- Holds up a safety railing that runs beside a raised machine track.
- Datum: the end face of a level arm, 40 square, that reaches out from the track. Heights count from the arm's axis.
- The railing is a 40 square bar along the track. Its axis lies 20 beyond the arm's end and 445 up.
- A cable trough runs between post and track. Its outer face lies 24 inward of the datum, from 200 to 300 up.
- A person leaning on the railing puts 400 N sideways on one post.
- Indoors, with abrasive dust.
- Five to a machine, 300 a year.

With the trough only 24 mm away, the post has to go straight up from the arm's end, without a brace on the track side. It is a plain cantilever.

I use the same width as arm and railing: square tube 40 x 40 x 3 in S235. The arm's end then butts against a flat side, and the railing lies flat on the post's sawn top. The lever from the railing's axis to the arm's top edge is 425, so 400 N makes 170 N m. Over a section modulus of about 4,660 mm³ that is 36 MPa.

The length is 455. It starts under the railing and ends 10 below the arm's underside, which leaves a ledge for the weld there. The lower end stays open for a push-in plug. Two saw cuts, welding and red paint finish it.

CAD program (build123d, mm):

```python
"""Railing post, drawn upside down: z = 0 is its top end, under the railing, and the arm's axis meets it at z = 425."""

from collections import namedtuple
from build123d import *

Tube = namedtuple("Tube", "side wall length")
TRESTLE_TOP = 1190
TRESTLE_PAD = (70, 20, 300)  # flat bar under each foot of the track
TRESTLE_RAIL = Tube(100, 5, 1900)
TRESTLE_RAIL_Z = TRESTLE_TOP - TRESTLE_PAD[1] - TRESTLE_RAIL.side / 2
RAILING_START = (-930, 4050, 1565)
RAILING_POST = Tube(40, 3, RAILING_START[2] - TRESTLE_RAIL_Z + 10)
tube = RAILING_POST

with BuildPart() as bar:
    with BuildSketch():
        RectangleRounded(tube.side, tube.side, 2 * tube.wall)
        RectangleRounded(tube.side - 2 * tube.wall, tube.side - 2 * tube.wall, tube.wall, mode=Mode.SUBTRACT)
    extrude(amount=tube.length)

result = bar.part
```
